Our flying wing leaves a catapult whose prongs push under the wings. This part takes the right-hand prong and passes its push to the frame inside the foam.

Datum: the spar's axis, 141 mm right of the centre plane. The spar is a level carbon tube, 8 mm across, running outward and 26° back. A second 8 mm tube crosses straight from side to side at the same height, 49 mm behind. The wing's foam underside is about 10 mm below the tubes here and 6 mm below them 90 mm further back; it may be recessed.

The prong needs a socket 11 mm wide, 9 mm high and 10 mm deep, rising forward at 35°. Its mouth is centred 7 mm behind the datum and 22 mm below it. The push is 90 N forward for a quarter of a second.

The aircraft slides on its belly, so stay within 35 mm below the tubes. Quantity: 300 a year.

The push acts 22 mm below the spar, so besides 90 N forward there are 2.0 N m that try to pull the tail of the fitting down. I therefore hold it at both tubes. With 49 mm between them, the rear one takes 41 N.

A 23 mm boss surrounds the socket, whose floor takes 90 × cos 35° = 74 N, or 74 / (11 × 9) = 0.7 MPa; the socket's lower wall takes 90 × sin 35° = 52 N over much the same area. Above it, a round saddle grooved to 8.4 mm is bonded against the spar.

From the boss's middle a rib runs aft, 6.5 mm wide and 109 mm long, and gets shallower toward its end. Over it a 5 mm web, 92 mm long, is glued into a groove in the foam and saddles the second tube. The web's flanks add about 1,000 mm² of bond and share the pull on that saddle.

The lowest point is 25.5 mm below the tubes. Slanted socket, crossing grooves and a top that follows the wing come straight from sintering in PA12.

The part in CadQuery (millimetres):

```python
"""Right launch fitting."""

import math
import cadquery as cq

HALF_SPAN = 500
TIP_RIB = (HALF_SPAN, 393, HALF_SPAN, 17.5, 17.5)
ROOT_RIB = (137, 214, 91, 23, 23)
AEROFOIL = [(0.006, 0.12, 0.10), (0.025, 0.24, 0.19), (0.06, 0.36, 0.28), (0.12, 0.46, 0.35), (0.2, 0.53, 0.40),
            (0.33, 0.56, 0.43), (0.48, 0.53, 0.44), (0.64, 0.45, 0.41), (0.82, 0.30, 0.30)]
EDGE_THICK = 6
HINGE_X, HINGE_STATION, HINGE_SWEEP = 88, 355, 21
RAIL_WIDE = 8
FITTING_X, FITTING_D, FITTING_DEEP = 141, 23, 26
FITTING_RIB_WIDE, FITTING_RIB_LONG, FITTING_TAPER = 6.5, 109, 26
FITTING_KEEL = [(2, -FITTING_DEEP), (18, -15.5), (FITTING_RIB_LONG + 1, -7)]  # distance behind the boss's middle, z
FITTING_WEB_WIDE, FITTING_WEB_LONG = 5, 92  # bonded into a groove in the foam
SOCKET_SQUARE, SOCKET_DEEP, SOCKET_SLOPE = 11, 10, 35
TUBE_D = 8
GLUE_PLAY = 0.4
MAIN_TEES_APART, MAIN_TEE_STATION, SPAR_SWEEP, CROSS_STATION = 195, 235, 26, 305
DRAFT = 1.5


def sin(degrees):
    return math.sin(math.radians(degrees))


def cos(degrees):
    return math.cos(math.radians(degrees))


def tan(degrees):
    return math.tan(math.radians(degrees))


def spot(x, station, z=0):
    return cq.Vector(x, -station, z)


def foam_edge(x):
    """The station of the foam's trailing edge."""
    return HINGE_STATION + (x - HINGE_X) * tan(HINGE_SWEEP) - RAIL_WIDE / cos(HINGE_SWEEP)


def rib(nose_x, nose_station, tail_x, lower_thick, upper_thick):
    nose, tail = spot(nose_x, nose_station), spot(tail_x, foam_edge(tail_x))

    def point(share, z):
        return nose + (tail - nose) * share + cq.Vector(0, 0, z)

    upper = [point(share, above * upper_thick) for share, above, _ in AEROFOIL] + [point(1, EDGE_THICK / 2)]
    lower = [point(share, -below * lower_thick) for share, _, below in AEROFOIL] + [point(1, -EDGE_THICK / 2)]
    run = [math.sqrt(row[0]) for row in AEROFOIL] + [1]
    curve = cq.Edge.makeSpline(
        [*upper[::-1], nose, *lower],
        parameters=[*(1 - r for r in run[::-1]), 1, *(1 + r for r in run)],
    )
    return cq.Wire.assembleEdges([curve, cq.Edge.makeLine(lower[-1], upper[-1])])


def panel():
    return cq.Solid.makeLoft([rib(*ROOT_RIB), rib(*TIP_RIB)], True)


MAIN_TEE = spot(MAIN_TEES_APART / 2, MAIN_TEE_STATION)
SPAR_WAY = spot(cos(SPAR_SWEEP), sin(SPAR_SWEEP))


def on_spar(x):
    return MAIN_TEE + SPAR_WAY * ((x - MAIN_TEE.x) / SPAR_WAY.x)


FITTING_AT = on_spar(FITTING_X)
SOCKET_MOUTH = spot(0, 7, -22.2)
PEG_D, PEG_TOP = 14, -1.5  # the launch fitting's saddle on the spar


def fitting_root():
    peg_deep = PEG_TOP + 20
    peg = cq.Solid.makeCone(
        PEG_D / 2, PEG_D / 2 + peg_deep * tan(DRAFT), peg_deep, cq.Vector(0, 0, PEG_TOP), cq.Vector(0, 0, -1)
    )
    web = (
        cq.Workplane("XY", origin=(0, -FITTING_WEB_LONG / 2, PEG_TOP - 1))
        .placeSketch(cq.Sketch().rect(FITTING_WEB_WIDE, FITTING_WEB_LONG).vertices().fillet(2))
        .extrude(-19 - (PEG_TOP - 1), taper=-DRAFT)
    )
    return web.union(cq.Workplane(obj=peg))


def make_right_launch_fitting():
    """The catapult's prong pushes in the 11 x 9 socket; two saddles hand the load to the spar and the cross member."""
    (s0, z0), (s1, z1), _ = FITTING_KEEL
    boss = cq.Workplane("XY").circle(FITTING_D / 2).extrude(-FITTING_DEEP + 0.5).faces("<Z").edges().fillet(6)

    flank = (0.48 * FITTING_D * cos(20), -0.48 * FITTING_D * sin(20))
    taper = (
        cq.Workplane("XY")
        .polyline([
            flank,
            (-flank[0], flank[1]),
            (-FITTING_RIB_WIDE / 2, -FITTING_TAPER),
            (FITTING_RIB_WIDE / 2, -FITTING_TAPER),
        ])
        .close()
        .extrude(-FITTING_DEEP + 5)
    )
    long_rib = (
        cq.Workplane("XY")
        .center(0, -FITTING_RIB_LONG / 2)
        .slot2D(FITTING_RIB_LONG, FITTING_RIB_WIDE, 90)
        .extrude(-FITTING_DEEP + 5)
    )

    below_keel = (
        cq.Workplane("YZ")
        .polyline([
            (s1 - 2 * s0, 2 * z0 - z1),
            *((-s, z) for s, z in FITTING_KEEL[1:]),
            (-FITTING_RIB_LONG - 1, 2 * z0 - z1),
        ])
        .close()
        .extrude(FITTING_D, both=True)
    )
    spar = (
        cq.Workplane(cq.Plane(origin=(0, 0, 0), normal=SPAR_WAY))
        .circle((TUBE_D + GLUE_PLAY) / 2)
        .extrude(PEG_D, both=True)
    )
    cross_member = (
        cq.Workplane("YZ", origin=spot(0, CROSS_STATION + FITTING_AT.y))
        .circle((TUBE_D + GLUE_PLAY) / 2)
        .extrude(PEG_D, both=True)
    )
    socket = (
        cq.Workplane(cq.Plane(origin=SOCKET_MOUTH, xDir=(1, 0, 0), normal=(0, cos(SOCKET_SLOPE), sin(SOCKET_SLOPE))))
        .workplane(offset=-6)
        .placeSketch(cq.Sketch().rect(SOCKET_SQUARE, SOCKET_SQUARE - 2).vertices().fillet(1.2))
        .extrude(SOCKET_DEEP + 6)
    )

    return (
        boss.union(taper)
        .union(long_rib)
        .cut(cq.Workplane(obj=panel().translate(FITTING_AT * -1)))
        .union(fitting_root())
        .cut(below_keel)
        .cut(spar)
        .cut(cross_member)
        .cut(socket)
    )


result = make_right_launch_fitting()
```
